This plate closes the front of a glue robot's base frame and holds the front ends of both table beds. y is from the machine's middle, z from the bench, in mm.
- Base sides behind: M6 at y ±305, z 57 and 103.
- Beds behind: M5 at y ±78 and ±182, 4 mm dowels at y ±107 and ±153, all at z 113. Each bed presses down with 100 N at y ±130.
- The deck's underside lies at z 133. The deck draws out forward, and its rear flanges, which hang to z 116, must pass: y −65 to 65, and 195 to 289 on both sides.
- Console end plates lie against both ends at y ±318.5: M3 at z 49 and 109.
- Two M22 panel connectors at y ±122, z 42.
- Earth screws M4 at y −90, z 85 and y −215, z 95.
- 300 a year.

Beds, sides, connectors and console all meet at this one plate, so their holes must be true to one another. It is milled from 10 mm 6061-T6, 637 mm long and 113 mm high, and anodised.

Three notches in the top edge let the deck's flanges through. They are 23 mm deep and leave 1 mm beside each flange and 6 mm below it. That lets the notch corners have a 6.5 mm radius, which an ordinary cutter leaves. Between the notches the plate keeps its full height where the beds are screwed on.

At a notch 90 mm of height remains. The beds bend it with 100 × 175 = 17,500 N mm, which gives 17,500 / (10 × 90² / 6) = 1.3 MPa.

The 10 mm thickness serves the screws instead: M6 and M5 heads sink flush with 4 and 5 mm left under them, the dowel holes go 6.5 mm deep, and the ends take M3 threads.

The model, in OpenSCAD:

```openscad
// Front plate. The deck's rear flanges pass through its three notches.

$fn = 96;
eps = 0.01;

BOTH = [-1, 1];
CLEAR = [[3, 3.4], [4, 4.5], [5, 5.5], [6, 6.6], [8, 9]];
COUNTERBORE = [[3, 6.5], [4, 7.5], [5, 9.5], [6, 11], [8, 14]];
DOWEL_SLIP = 4.03;
DOWEL_DEPTH = 6.5;
FOOT_H = 18;
BASE_HALF = 320;
PLATE = 10;
SIDE_T = 30;
SIDE_SCREW_Y = 305;
SIDE_SCREW_Z = [57, 103];
DECK_Z = 135;
DECK_T = 2;
DECK_FLANGE_Z = 116;
CHEEK_T = 1.5;
CONSOLE_HALF = BASE_HALF - CHEEK_T;
CHEEK_SCREW_Z = [49, 109];
TRAY_T = 2;
DUCT_Y = 122;
FRONT_EARTHS = [[-90, 85], [-215, 95]];
CONSOLE_WAY_Z = 42;
CONSOLE_WAY_D = 22.5;
TABLE_Y = 130;
Y_SEAT_Z = 103;
BED_LEDGE = 64;
BED_SCREW = [52, 10];
BED_DOWEL = [23, 10];

SIDE_SCREWS = [for (s = BOTH, z = SIDE_SCREW_Z) [s * SIDE_SCREW_Y, z]];

function bed_points(p) =
    [for (a = BOTH, b = BOTH) [a * TABLE_Y + b * p[0], Y_SEAT_Z + p[1]]];

inner = TABLE_Y - BED_LEDGE;
outer = TABLE_Y + BED_LEDGE;
side = BASE_HALF - SIDE_T;

module oblong(x0, x1, y0, y1, r = 0) {
    translate([x0, y0])
        offset(r = r) offset(delta = -r)
            square([x1 - x0, y1 - y0]);
}

// A hole from the rear face, z = 0
module drill(points, d, depth) {
    for (p = points)
        translate([p[0], p[1], -eps])
            cylinder(d = d, h = depth + eps);
}

// A through hole, sunk from the face at z = PLATE
module counterbore(points, thread, sunk) {
    drill(points, lookup(thread, CLEAR), PLATE + eps);
    for (p = points)
        translate([p[0], p[1], PLATE - sunk])
            cylinder(d = lookup(thread, COUNTERBORE), h = sunk + eps);
}

// Drawn flat as (y, z), then stood up with its thickness along x
rotate([90, 0, 90])
difference() {
    linear_extrude(PLATE)
        difference() {
            oblong(-CONSOLE_HALF, CONSOLE_HALF, FOOT_H + TRAY_T, DECK_Z - DECK_T);
            for (n = [[-side, -outer], [-inner, inner], [outer, side]])
                oblong(n[0], n[1], DECK_FLANGE_Z - 6, DECK_Z + 10, 6.5);
        }

    drill(FRONT_EARTHS, 4, PLATE + eps);
    drill([for (s = BOTH) [s * DUCT_Y, CONSOLE_WAY_Z]], CONSOLE_WAY_D, PLATE + eps);  // mains and signals pass apart
    counterbore(SIDE_SCREWS, 6, 6);
    counterbore(bed_points(BED_SCREW), 5, 5);
    drill(bed_points(BED_DOWEL), DOWEL_SLIP, DOWEL_DEPTH);

    // cheek screws, into the ends
    for (s = BOTH, z = CHEEK_SCREW_Z)
        translate([s * (CONSOLE_HALF + eps), z, PLATE / 2])
            rotate([0, -s * 90, 0])
                cylinder(d = 3, h = 9 + eps);
}
```
